- Joins a welding table's hub to the hollow output shaft of a worm gearbox.
- Datum: the hollow shaft's end face; plus is toward the table.
- Hollow shaft: 40 mm outside, 25 mm bore, 92 mm long, keyway for an 8 x 7 key. An M12 screw and a washer on its far end draw the spindle in.
- Hub: 40 H7 bore from +3 to +30, then a 25 mm keyed bore to +70. There a washer and an M8 screw close it. Both 25 mm bores, the hollow shaft's and the hub's, have a 1 mm chamfer where they meet the collar.
- Load: 120 kg hanging at +196 mm while the table turns, so about 230 N m of bending that reverses every turn. Torque up to 80 N m.
- Indoors; oiled steel is acceptable.
- Annual need: 1,000.

Reversing bending is the danger. On a 25 mm shank, 230 N m is about 150 MPa, with keyway notches on top. So a collar 40 mm across and 30 mm long bears on the hollow shaft's end and takes the bending, while the M12 screw pulls the joint shut.

The collar is turned to 40.06 js7 and presses into the hub with 0.02 to 0.07 mm of grip. Shank and nose are 24.97 mm, an easy slide. The tail is 91 mm long and the nose ends at +69, each 1 mm short, so both washers clamp the neighbour and not the spindle.

Round-ended keyways 4 mm deep take keys of 50 and 32 mm. At 80 N m the shorter one bears at about 89 MPa. Fillets of 1 mm ease the collar's roots. Tempered 42CrMo4 bar is turned, then both keyways are milled in one set-up.

CAD program (build123d, mm):

```python
"""Spindle. z = 0 is the collar face that bears on the hollow shaft."""

from build123d import *

BLIND = {8: (6.8, 18, 23), 12: (10.2, 24, 31)}  # blind threads: core size, tapped and drilled depth
SPINDLE_D, COLLAR_D, COLLAR_L, TAIL_L, NOSE_L = 25, 40, 30, 91, 39
HUB_TIGHT = 0.06
KEY_W = 8
KEY_DEPTH = 4
KEYS = [(-38, 50), (50, 32)]  # middle from the collar, and length
UP = (Align.CENTER, Align.CENTER, Align.MIN)
CUT = Mode.SUBTRACT
X, Y, Z = Vector(1, 0, 0), Vector(0, 1, 0), Vector(0, 0, 1)


def at(x, y, z, way):
    """A place whose z axis points this way."""
    return Plane((x, y, z), x_dir=Y if way.X else X, z_dir=way).location


def turned(*profile):
    """A body of revolution through (diameter, z) corners."""
    with BuildPart() as p:
        with BuildSketch(Plane.XZ):
            Polygon(*[(d / 2, z) for d, z in profile], align=None)
        revolve(axis=Axis.Z)
    return p.part


def ring(outside, bore, length, edge=0):
    with BuildPart() as p:
        Cylinder(outside / 2, length, align=UP)
        if edge:
            chamfer(p.edges().filter_by(GeomType.CIRCLE), edge)
        if bore:
            Hole(bore / 2)
    return p.part


def blind(size):
    core, tapped, drilled = BLIND[size]
    return turned((0, 0), (size, 0), (size, -tapped), (core, -tapped), (core, -drilled), (0, -drilled - 0.3 * core))


with BuildPart() as p:
    with Locations((0, 0, -TAIL_L)):
        add(ring(SPINDLE_D - 0.03, 0, TAIL_L + COLLAR_L + NOSE_L, 1))
    add(ring(COLLAR_D + HUB_TIGHT, 0, COLLAR_L, 0.5))
    fillet([e for e in p.edges().filter_by(GeomType.CIRCLE).filter_by_position(Axis.Z, -1, COLLAR_L + 1) if e.radius < SPINDLE_D / 2], 1)
    for z, length in KEYS:
        with BuildSketch(Plane(at(SPINDLE_D / 2 - KEY_DEPTH, 0, z, X))):
            SlotOverall(length, KEY_W, rotation=90)
        extrude(amount=KEY_DEPTH, mode=CUT)
    with Locations(at(0, 0, -TAIL_L, -Z)):
        add(blind(12), mode=CUT)
    with Locations((0, 0, COLLAR_L + NOSE_L)):
        add(blind(8), mode=CUT)

result = p.part
```
